An air cylinder's carriage slides on plastic bars in an oiled groove on each side of the barrel. Between the two bars of a side there is a gap where oil can be stored and spread.

- The channel is formed by two facing 90 degree vees with roots 7 mm apart, so it is a square standing on edge, 4.95 mm a side.
- The bars' ends are 24 mm apart.
- The part is pushed in lengthwise from the carriage's end, through about 40 mm of the same channel.
- It must touch the barrel's flanks all the time, take up oil from the groove's root and give it back slowly.
- Drag should be slight.
- -30 to 80 °C; 20,000 a year.

Felt does the whole job: it soaks up oil, wipes it on and presses only lightly. It is cut on a steel-rule die from 5 mm sheet, so the sheet gives one side of the square and the die the other.

The 5 mm thickness just fills the 4.95 mm channel. The cut width is 5.5 mm, so the felt is squeezed by about half a millimetre that way and keeps touching one flank of the barrel's vee as it settles. Squeezing it as much in both directions would hold the other flank too, but about double the drag.

A single felt as long as the gap would not keep touching the other flank: the squeeze there is only 0.05 mm, less than felt sheet varies, and is lost as the felt settles. So each side of the barrel has two short felts, the second pushed in a quarter turn from the first, and each flank has a felt pressed on it. Together they drag no more than the single long one. Only the cut edges taper, which shows the fitter how each felt is turned. Two to a side makes 40,000 a year.

Length is 11.9 mm, so the two felts take 23.8 mm of the gap and leave 0.1 mm to each bar. A blunt end would catch on the way in, so over the last 2.4 mm each edge tapers by 0.6 mm. The tip is then 4.3 mm wide and enters freely.

CAD program (CadQuery, mm):

```python
"""Felt."""

import cadquery as cq

FELT_L, FELT_W, FELT_T, FELT_LEAD = 11.9, 5.5, 5, 0.6  # lies on edge, as the bars do; two to a side, the second a quarter turn from the first


def flipped(corners):
    return [(-u, v) for u, v in reversed(corners)]


def felt_corners():
    """Both ends taper, so that it slides into its channel."""
    half = [(FELT_L / 2 - 4 * FELT_LEAD, -FELT_W / 2), (FELT_L / 2, FELT_LEAD - FELT_W / 2), (FELT_L / 2, FELT_W / 2 - FELT_LEAD), (FELT_L / 2 - 4 * FELT_LEAD, FELT_W / 2)]
    return half + flipped(half)


felt = (
    cq.Workplane("XY")
    .polyline(felt_corners())
    .close()
    .extrude(FELT_T / 2, both=True)
    .edges("|Z and (<X or >X)")
    .fillet(0.5)
)

result = felt
```
